One of a pair of curved knives that hold a stem in a harvester head and cut off its branches as it is drawn through.

Datum: the pivot's axis, with the tips of both knives meeting. Heights run along it, the cut facing the negative side.
- Stems: 60 to 400 mm, lying on a face 30 mm ahead of the pivot, their middle 175 mm to its side.
- Pivot: two flanged bushes, 46 mm outside and 30 mm long, their flanges on hub ends at +5.5 and -89.5.
- Cylinder: eye 30 mm wide, its middle at -31, on a 25 mm pin 82 mm from the pivot, at 105° from the direction away from the stem, turning toward the back. It turns the knife with up to 1.95 kNm.
- The opposite knife passes from -98 onward.
- Frost, grit and shock; 150 a year.

The knife needs a curved blade, a thick root, a hub and a forked heel in one piece, and shocks rule out welds at the root. I have it sand cast in 42CrMo4, quenched and tempered, with 1.5° of draft.

The blade follows an arc of 200 mm radius and is 84 mm high, so it clears the opposite knife by 14 mm. Its section is an angle: the blade lies along the stem and a rib stiffens it from behind. The rib shrinks from 66 x 56 mm at the root to 23 x 14 mm at the tip. At the root, 1.95 kNm over the rib's 41 cm³ is only 48 MPa. Further out the slimmer section sees more. The worst is a stem of about 370 mm, which bears on the tip: at a lever of 200 mm about the pivot, 1.95 kNm presses there with 9.8 kN. Where the rib is down to 39 x 17 mm, that force has a lever of 125 mm, and its 1.22 kNm over the whole section's 4.3 cm³ is about 285 MPa. That is about half the yield of some 600 MPa, which still leaves room for blows.

A core forms the heel's 32 mm slot between two 15 mm cheeks. Bores, the hub's ends and the 30° bevel are machined, and the edge is induction hardened.

CAD program (CadQuery, mm):

```python
"""Right knife."""

import math
import cadquery as cq

HEAVY = 15
BUSH_D = 46
EYE_PIN = 25
EYE_GAP = 32
KNIFE_HUB_R, DRAFT, EDGE_LAND, BEVEL_HIGH = 37, 1.5, 1.5, 17
CENTRE, RADIUS, HIGH = (-190, -185), 200, 84
ROWS = [(45, 66, 56, 24), (33, 68, 44, 22), (21, 64, 30, 20), (9, 60, 23, 19), (-3, 56, 21, 18), (-15, 52, 20, 18), (-27, 48, 19, 17), (-39, 44, 18, 17),
        (-51, 39, 17, 16), (-63, 34, 16, 16), (-75, 28, 15, 15), (-87, 23, 14, 14)]
HUB = (-89.5, 5.5)
HEEL = (82, 105)
HEEL_HUB_R, HEEL_EYE_R = 30, 24
BEVEL = 24
HEEL_T = 2 * HEAVY + EYE_GAP


def polar(r, angle, about=(0, 0)):
    return (about[0] + r * math.cos(math.radians(angle)), about[1] + r * math.sin(math.radians(angle)))


def blade_section(centre, radius, angle, wide, rib, blade, high, end=0):
    """An angle: the blade lies on the stem, and the rib stiffens it. An end section leans inward for draft."""
    lean = math.tan(math.radians(DRAFT))
    corners = [(0, 0), (wide, 0), (wide - 0.15 * rib, 0.7 * rib), (blade + 5, rib), (blade, rib + 7), (blade - 2, high - BEVEL_HIGH - 1), (high * lean + 4, high), (high * lean, high)]
    points = [cq.Vector(*polar(end * up * lean, angle + 90, polar(radius + out, angle, centre)), -up) for out, up in corners]
    return cq.Wire.makePolygon(points, close=True)


def blade_loft(centre, radius, rows):
    onward = math.copysign(1, rows[1][0] - rows[0][0])
    return cq.Solid.makeLoft([blade_section(centre, radius, *row, onward * ((row == rows[0]) - (row == rows[-1]))) for row in rows])


def heel():
    """The forked heel, with the room of the cylinder's eye formed by a core."""
    reach = HEEL[0]
    turn = math.acos((HEEL_HUB_R - HEEL_EYE_R) / reach)
    c, s = math.cos(turn), math.sin(turn)
    slot = cq.Workplane("XY").box(125, 180, EYE_GAP, centered=(False, True, False)).translate((5, 0, -HEAVY - EYE_GAP))
    return (
        cq.Workplane("XY")
        .moveTo(HEEL_HUB_R * c, -HEEL_HUB_R * s)
        .lineTo(reach + HEEL_EYE_R * c, -HEEL_EYE_R * s)
        .threePointArc((reach + HEEL_EYE_R, 0), (reach + HEEL_EYE_R * c, HEEL_EYE_R * s))
        .lineTo(HEEL_HUB_R * c, HEEL_HUB_R * s)
        .threePointArc((-HEEL_HUB_R, 0), (HEEL_HUB_R * c, -HEEL_HUB_R * s))
        .close()
        .extrude(-HEEL_T, taper=DRAFT)
        .cut(slot)
        .rotate((0, 0, 0), (0, 0, 1), HEEL[1])
    )


def knife_casting():
    low, high = HUB
    lean = math.tan(math.radians(DRAFT))
    hub = (
        cq.Workplane("XZ")
        .polyline([(0, low), (KNIFE_HUB_R + low * lean, low), (KNIFE_HUB_R, 0), (KNIFE_HUB_R - high * lean, high), (0, high)])
        .close()
        .revolve(360, (0, 0, 0), (0, 1, 0))
    )
    blade = blade_loft(CENTRE, RADIUS, [(*row, HIGH) for row in ROWS])
    return heel().union(hub).union(cq.Workplane(obj=blade))


def edge_radius():
    return RADIUS + HIGH * math.tan(math.radians(DRAFT)) + EDGE_LAND


def bevel_ends():
    """Angles on the arc between which the edge is bevelled to 30 degrees."""
    tip = ROWS[-1][0]
    return BEVEL, tip + math.copysign(4, tip - BEVEL)


def make_right_knife():
    out = BEVEL_HIGH * math.tan(math.radians(30))
    path, (start, end) = edge_radius() + out, bevel_ends()
    bottom = -HIGH - 0.1 * BEVEL_HIGH
    vee = (
        cq.Workplane("XZ")
        .polyline([(path, BEVEL_HIGH - HIGH), (path - 1.1 * out, bottom), (path + 1.1 * out, bottom)])
        .close()
        .revolve(abs(end - start), (0, 0, 0), (0, 1, 0))
        .rotate((0, 0, 0), (0, 0, 1), min(start, end))
        .translate((*CENTRE, 0))
    )
    # the cutter's run-out
    run_out = (
        cq.Workplane(obj=cq.Solid.makeCone(1.1 * out + 0.04, 0.04, 1.1 * BEVEL_HIGH, cq.Vector(path, 0, bottom), cq.Vector(0, 0, 1)))
        .rotate((0, 0, 0), (0, 0, 1), start)
        .translate((*CENTRE, 0))
    )
    return (
        knife_casting()
        .cut(vee)
        .cut(run_out)
        .copyWorkplane(cq.Workplane("XY", origin=(0, 0, HUB[1])))
        .pushPoints([(0, 0)])
        .hole(BUSH_D)
        .pushPoints([polar(*HEEL)])
        .hole(EYE_PIN)
    )


result = make_right_knife()
```
